- This part carries weld force from a live arm into an earthed side plate, and keeps the two apart electrically. One sits on each side of the arm.
- Along its axis, from the floor of its seat:
  - 0 to 12 mm: live aluminium block, 66 mm bore; a 56 mm hole goes on through the floor
  - 12 to 14 mm: insulating sheet, 66.5 mm hole
  - 14 to 26 mm: earthed side plate, 66 mm bore
  - 26 to 28 mm: second insulating sheet, 66.5 mm hole
  - 28 to 36 mm: live retainer plate, 62 mm bore, fitted last and screwed through the block into the arm
- The bores of block and plate have 0.5 mm lead-ins.
- Load: 2.85 kN across the axis at every weld. Other parts take the moment.
- Circuit: about 9 V direct current. Spatter and dust around.
- Nothing may stand more than 12 mm beyond the retainer.

Force and insulation meet in one place, so the boss is a solid disc of laminate, turned from bar. At 65.92 mm it has 0.08 mm of play in the block and the plate, enough to go in by hand. In each bore about 11 mm of length bears: 2,850 N over 66 × 11 mm is 4 MPa, which laminate carries easily.

The retainer's bore is smaller than the boss, so I step the outer end down to 61.6 mm. The step traps the boss without any fastener. It lies 27.6 mm from the inner end, 0.4 mm short of the retainer, so the retainer clamps the insulating sheets and not the boss.

The outer end fills the retainer's bore to 0.4 mm below its face, and spatter has no pocket to collect in. Both ends have a 0.5 mm chamfer.

CAD program (build123d, mm):

```python
"""Arm boss. Carries the weld force from the root block into the side plate, and insulates them."""

from build123d import *

LEAD_IN = 0.5
PLATE_T = 12
INSULATOR_T = 2
BOSS_D = 66
BOSS_SEAT = 12
RETAINER_T = 8
RETAINER_BORE = 62
ON_BASE = (Align.CENTER, Align.CENTER, Align.MIN)


def rims(part, *circles):
    """The round edges of a turned piece with these (diameter, z)."""
    return [e for e in part.edges().filter_by(GeomType.CIRCLE)
            if any(abs(2 * e.radius - d) < 1e-3 and abs(e.arc_center.Z - z) < 1e-3 for d, z in circles)]


d, face_d, shoulder = BOSS_D - 0.08, RETAINER_BORE - 0.4, BOSS_SEAT + PLATE_T + 2 * INSULATOR_T - 0.4
with BuildPart() as boss:
    Cylinder(d / 2, shoulder, align=ON_BASE)
    Cylinder(face_d / 2, shoulder + RETAINER_T, align=ON_BASE)
    chamfer(rims(boss.part, (d, 0), (face_d, shoulder + RETAINER_T)), LEAD_IN)

result = boss.part
```
